Lower wall of a router's welded gantry beam, which stands on two legs.

- Datum: the middle of the beam; u across it, y along it.
- Front and back walls: 12.7 mm plates, 2000 mm long, 224.6 mm apart inside. The lower wall closes the box between them, flush below.
- Legs at y = ±850. Over each, a 15 mm seat pad is welded to this wall's underside, later drilled for four M10 screws at u ±85, y ±97 from the leg's middle, and two 8 mm dowels at u 0, y ±97. The legs' own screw holes are 13.5 mm, so that the legs can find their span on the machine's rails; the dowels then fix them.
- Cables pass between each leg and the beam through an opening 90 x 126 mm, centred at u = -62.
- Ribs stand on it at y = ±215, ±645 and at both ends. Two pads for a tool magazine, 80 x 60 mm, are welded below at u = -83, y = ±672.
- Load: a 210 kg carriage anywhere between the legs; 3.5 kN sideways at each leg when braking.
- 120 a year.

The walls fix the outline, 224.6 x 2000 mm. I laser-cut it from 12.7 mm S235, the same as the walls, so the corner welds join equal thicknesses. In a box 300 mm high closed by a like plate on top, 2.1 kN between the legs sags about 0.006 mm, so thicker plate would buy nothing.

The cable openings are 82 mm wide instead of 90. At full width only 5 mm would remain beside the back wall's weld; now there are 13 mm. The inner edge still lines up with the leg's opening, and the corners have a 20 mm radius.

The screw holes are made after welding, through pad and plate in one pass. Welding would shift holes made earlier, and going right through lets drill and tap run out. The screw holes are masked when the beam is painted.

The dowel holes wait until the legs have found their span on the rails and the screws are tight. Then they are drilled and reamed from below, through leg, pad and plate together. Made earlier, they would miss the legs' holes or pull the legs off their span.

The model, in OpenSCAD:

```openscad
// Beam bottom.

$fn = 96;

eps = 0.1;
T13 = 12.7;

function row(count, pitch, middle = 0) =
    [for (k = [0 : count - 1]) middle + (k - (count - 1) / 2) * pitch];

function grid(xs, ys) = [for (x = xs, y = ys) [x, y]];

COLUMN_Y = 850;
FLANGE_BOLTS = grid(row(2, 170), row(2, 194));
FLANGE_BOLT_D = 10;
FLANGE_DOWELS = [[0, -97], [0, 97]];
DOWEL_D = 8;
CABLE_WAY = [90, 126];  // the leg's opening
CABLE_U = -62;
BEAM_WAY = [CABLE_WAY[0] - 8, CABLE_WAY[1]];  // and on into the beam
BEAM_WAY_U = CABLE_U + 4;
BEAM_WAY_R = 20;
BEAM_L = 2000;
BEAM_W = 250;
BEAM_INSIDE = BEAM_W - 2 * T13;

// Round holes at the spots.
module holes(spots, d) {
    for (spot = spots)
        translate(spot) circle(d = d);
}

// An opening with round corners.
module window(length, width, corner) {
    offset(r = corner)
        square([length - 2 * corner, width - 2 * corner], center = true);
}

module beam_bottom() {
    difference() {
        // A cut plate that lies on z = 0.
        translate([-BEAM_INSIDE / 2, -BEAM_L / 2, 0])
            cube([BEAM_INSIDE, BEAM_L, T13]);

        for (leg = grid([0], row(2, 2 * COLUMN_Y)))
            translate([leg[0], leg[1], -eps])
                linear_extrude(height = T13 + 2 * eps) {
                    holes(FLANGE_BOLTS, FLANGE_BOLT_D);
                    holes(FLANGE_DOWELS, DOWEL_D);
                    translate([BEAM_WAY_U, 0])
                        window(BEAM_WAY[0], BEAM_WAY[1], BEAM_WAY_R);
                }
    }
}

beam_bottom();
```
